- Inboard half of the undriven wheel that a small robot's link track runs round. It carries most of the track's load.
- Datum: the track's inner edge, distances outboard along the axle.
- Axle: a fixed M4 screw, threaded up to 1.5 mm and plain 4 mm shank beyond. A nut, 7 mm across flats, stops the wheel at -1.8 mm.
- Outer wheel half: meets this one at 24 mm, with a socket of 9.4 mm bore and 4.8 mm depth. The two become one wheel, whose outer half also bears on the shank near 30 mm.
- Links: flat inner faces that must run at 23 mm radius, with a window from 10.6 to 14 mm. Guide horns begin at 24.4 mm and reach in to 17.5 mm radius.
- Up to 6.8 N radially, 196 rpm, dry and dusty.
- 10,000 a year.

A plain bore is enough here: even the whole 6.8 N on a 4 x 7 mm bearing would be 0.24 MPa. ABS is moulded to shape and takes solvent cement at the joint.

The 4.3 mm bore touches the shank only from 3 to 10 mm, clear of the thread. Elsewhere it opens to 4.8 mm or more. The sleeve ends 0.3 mm from the nut.

The tread is 46 mm across and 9 mm wide, from 15 to 24 mm. It thus misses the link windows and stops 0.4 mm short of the horns. Tread and web are 1.8 mm thick, with six ribs of 1.2 mm behind the web. A 9.2 mm spigot, 4 mm long, enters the outer half with 0.1 mm all round for cement.

The mould parts at the tread's back edge. The gate sits there on a flat 0.3 mm deep, so its scar stays below the running surface.

CAD program (CadQuery, mm):

```python
"""Inner idler."""

from math import radians, tan
import cadquery as cq

PLATE_X = 47.5                      # inner face of a side plate
TRACK_X = 56.5                      # inner edge of a track; heights on the wheels count from here
PLY = 3
WASHER = (4.3, 12, 1)               # ISO 7093 M4
NUT = (4, 7, 3.2)
WALL, INSIDE_R, LEAD_IN, DRAFT = 1.8, 0.5, 0.3, 1
IDLER_R, TYRE_R = 23, 19
INNER_TREAD = (15, 24)
IDLER_HUB_R = 6.5
IDLER_BORE, IDLER_BEARING, END_PLAY = 4.3, (3, 10), 0.3         # runs on the plain shank of an M4 screw, clear of its thread
SLEEVE_R, RELIEF_R, IDLER_SPIGOT_R, IDLER_SPIGOT_H = 4.1, 2.4, 4.6, 4
GATE_FLAT = 0.3                                                 # keeps the gate's scar under the inner tread
IDLER_RIBS, IDLER_RIB_T, IDLER_RIB_H = 6, 1.2, 4


def at_z(z):
    return cq.Workplane("XY", origin=(0, 0, z))


def lean(height):
    """What a wall of that height gains by its draft."""
    return height * tan(radians(DRAFT))


def half_section(points):
    """A closed outline of (radius, height) points, to be revolved about z; a third value rounds that corner."""
    outline = [p[:2] for p in points]
    section = cq.Sketch().polygon(outline + outline[:1])
    for r, z, rounding in (p for p in points if len(p) > 2):
        section = section.reset().vertices(cq.selectors.NearestToPointSelector((r, z, 0))).fillet(rounding)
    return section.reset()


IDLER_SEAM = INNER_TREAD[1]
IDLER_FROM = PLATE_X + PLY + WASHER[2] + NUT[2] + END_PLAY - TRACK_X

back, face = INNER_TREAD
web, top = face - 0.8, IDLER_SEAM + IDLER_SPIGOT_H
bearing_start, bearing_end = IDLER_BEARING
wheel = cq.Workplane("XZ").placeSketch(half_section([
    (RELIEF_R + lean(bearing_start - IDLER_FROM), IDLER_FROM), (SLEEVE_R, IDLER_FROM), (SLEEVE_R + lean(web - IDLER_FROM), web - WALL),
    (IDLER_R - WALL - lean(face - back), web - WALL, INSIDE_R), (IDLER_R - WALL, back), (IDLER_R, back),
    (IDLER_R - lean(face - back), face, INSIDE_R), (TYRE_R + 0.3, face), (TYRE_R, web, INSIDE_R), (IDLER_HUB_R, web, INSIDE_R),
    (IDLER_HUB_R - 0.2, face), (IDLER_SPIGOT_R, face, LEAD_IN), (IDLER_SPIGOT_R - lean(IDLER_SPIGOT_H), top - LEAD_IN),
    (IDLER_SPIGOT_R - 0.4, top), (RELIEF_R + lean(top - bearing_end), top), (RELIEF_R, bearing_end + 0.5),
    (IDLER_BORE / 2, bearing_end), (IDLER_BORE / 2, bearing_start), (RELIEF_R, bearing_start - 0.5),
])).revolve(360, (0, 0, 0), (0, 1, 0))
wheel = wheel.cut(
    at_z(back).center(IDLER_R, 0).rect(2 * GATE_FLAT, IDLER_R).extrude(face - back, taper=-DRAFT / 2)
)
# Ribs behind the web
wheel = wheel.union(
    at_z(web - WALL)
    .polarArray((SLEEVE_R + IDLER_R - 1) / 2, 0, 360, IDLER_RIBS)
    .rect(IDLER_R - 1 - SLEEVE_R, IDLER_RIB_T)
    .extrude(-IDLER_RIB_H, taper=DRAFT)
)

result = wheel
```
